People restock a plate carousel from the front while a lift works behind it. The hood walls off the lift and lets plates out at the back. In mm from the carousel axis on the deck's top face (x right, y back, z up):
- Deck: edges x -257/318, y -61/342; M4 threads at (-246, 180/275) and (307, 58/215).
- Platter: 510 across, z 5 to 17.
- Roof panel: underside z 704.5; its front edge runs from (-229, 140) to (252, -61).
- Plates leave backward at x 232: 85.5 wide, up to 60 high, underside z 102. The blade under them dips to z 91.5.
- Service lid on the back: 400 x 560, centre x -32, z 291; six M4 screws, 190 to either side, at its mid-height and 240 above and below.

The hood carries only itself, the roof and the service lid, needs an earth lead, and is wiped with 70% ethanol. Plan for 150 a year.

The walls form one strip of 1.5 mm DC01 steel with four upright bends: jamb, side, back, side, jamb. It is laser-cut, folded and powder coated, and has no upright seam to weld.

The front stays open along the roof's slanting edge, so stackers can be lifted off there. The jambs, 28 mm wide on the left and 66 mm on the right, stiffen the free edges. The right one ends 3.9 mm from the platter's rim.

Flanges 18 mm wide turn inward at the foot of both sides. Their four screws are inside, and the outside stays flush with the deck. A 4 mm hole in the left flange takes the earth stud. Powder coat insulates, so the hole and the flange under the lead's tag are masked and stay bare.

The gate is 110 x 100 mm, from z 80 to 180. It leaves 12 mm beside a plate, 18 mm above the tallest ware and 11.5 mm under the dipped blade.

The service opening is 360 x 520 mm, so the lid laps it by 20 mm all round. Six 5.4 mm holes beside it take press nuts, as the sheet is too thin for M4 threads.

The model, in build123d:

```python
"""Hood; z = 0 is the bench, 129 mm below the deck's top face."""

from math import cos, radians, sin
from build123d import *

LEFT = -257
RIGHT = 318
REAR = 342
SHEET = 1.5  # thickness and inside bend radius
BEND = 2 * SHEET
RELIEF = BEND + 1
BASE_TOP = 119
RIM_X = (LEFT + 11, RIGHT - 11)
CLINCH = {3: (4.2, 6.3, 1.5), 4: (5.4, 7.9, 2), 6: (8.7, 11, 4)}  # shank, body, height
HOOD_EARTH = (RIM_X[0], 228)
DECK_T, DECK_FRONT = 10, -61
DECK_TOP = BASE_TOP + DECK_T
HOOD_TOP = 835
JAMB_LEFT, JAMB_RIGHT = (LEFT + 28, 140), (RIGHT - 66, DECK_FRONT)
HOOD_FLANGE = 18
HOOD_SCREWS = [(RIM_X[0], 180), (RIM_X[0], 275), (RIM_X[1], 58), (RIM_X[1], 215)]
GATE_W, GATE_H = 110, 100
HATCH_X, HATCH_Z, HATCH_W, HATCH_H, HATCH_LAP = -32, 420, 360, 520, 20  # belt, sensors, rails and handler are serviced through it
STATION = 47
PLATTER_TOP = 146
PITCH = 69
FIRST_LEVEL = 14
SWIVEL_R = 340
SWIVEL_AT = (SWIVEL_R * cos(radians(STATION)), SWIVEL_R * sin(radians(STATION)))
BLADE_Z = PLATTER_TOP + FIRST_LEVEL + PITCH
CLEAR = {2: 2.4, 3: 3.4, 4: 4.5, 5: 5.5}
DOWN = (Align.CENTER, Align.CENTER, Align.MAX)
Z = Vector(0, 0, 1)


def facing(point, way):
    return Location(Plane(point, z_dir=way))


def block(x, y, z, mode=Mode.ADD):
    with Locations((sum(x) / 2, sum(y) / 2, sum(z) / 2)):
        Box(abs(x[1] - x[0]), abs(y[1] - y[0]), abs(z[1] - z[0]), mode=mode)


def drill(points, d, depth, way=Z):
    """Holes into a face that looks toward way."""
    with Locations(*[facing(p, way) for p in points]):
        Cylinder(d / 2, depth, align=DOWN, mode=Mode.SUBTRACT)


def at_z(points, z):
    return [(x, y, z) for x, y in points]


def folded(plane, points, length, t=SHEET):
    """Sheet that lies left of the points, with bends of inside radius t, extruded from the plane."""
    ways = [(Vector(b) - Vector(a)).normalized() for a, b in zip(points, points[1:])]
    left = [Vector(p) + Z.cross(u + v) * (t / (1 + u.dot(v))) for p, u, v in zip(points, ways[:1] + ways, ways + ways[-1:])]
    with BuildPart() as strip:
        with BuildSketch(plane) as section:
            Polygon(*points, *left[::-1], align=None)
            for a, b, u, v in zip(points[1:], left[1:], ways, ways[1:]):
                for corner, radius in zip((a, b), (2 * t, t) if u.cross(v).Z > 0 else (t, 2 * t)):
                    fillet(section.vertices().sort_by_distance(corner)[0], radius)
        extrude(amount=length, dir=plane.z_dir)
    return strip.part


HATCH = Pos(HATCH_X, REAR, HATCH_Z) * Rot(-90, 0, 0)
HATCH_SCREWS = [(i * (HATCH_W + HATCH_LAP) / 2, j * (HATCH_H / 2 - HATCH_LAP)) for i in (-1, 1) for j in (-1, 0, 1)]


def hood_plan():
    return [JAMB_RIGHT, (RIGHT, JAMB_RIGHT[1]), (RIGHT, REAR), (LEFT, REAR), (LEFT, JAMB_LEFT[1]), JAMB_LEFT]


with BuildPart() as hood:
    add(folded(Plane.XY.offset(DECK_TOP), hood_plan(), HOOD_TOP - SHEET - DECK_TOP))
    for x, inward, front in ((LEFT, 1, JAMB_LEFT[1]), (RIGHT, -1, JAMB_RIGHT[1])):
        block((x, x + inward * RELIEF), (front, REAR), (DECK_TOP, DECK_TOP + RELIEF), Mode.SUBTRACT)
        flange = [(x, DECK_TOP + 10), (x, DECK_TOP), (x + inward * HOOD_FLANGE, DECK_TOP)]
        add(folded(Plane.XZ.offset(RELIEF - REAR), flange[::inward], REAR - front - 2 * RELIEF))
    drill(at_z(HOOD_SCREWS, DECK_TOP + SHEET), CLEAR[4], SHEET)
    drill([(*HOOD_EARTH, DECK_TOP + SHEET)], 4, SHEET)
    with BuildSketch(Plane.XZ.offset(-REAR)):
        with Locations((SWIVEL_AT[0], BLADE_Z - 20 + GATE_H / 2)):
            RectangleRounded(GATE_W, GATE_H, 10)
    extrude(amount=SHEET, mode=Mode.SUBTRACT)
    with BuildSketch(Plane(HATCH)):
        RectangleRounded(HATCH_W, HATCH_H, 10)
        with Locations(*HATCH_SCREWS):
            Circle(CLINCH[4][0] / 2)
    extrude(amount=-SHEET, mode=Mode.SUBTRACT)

result = hood.part
```
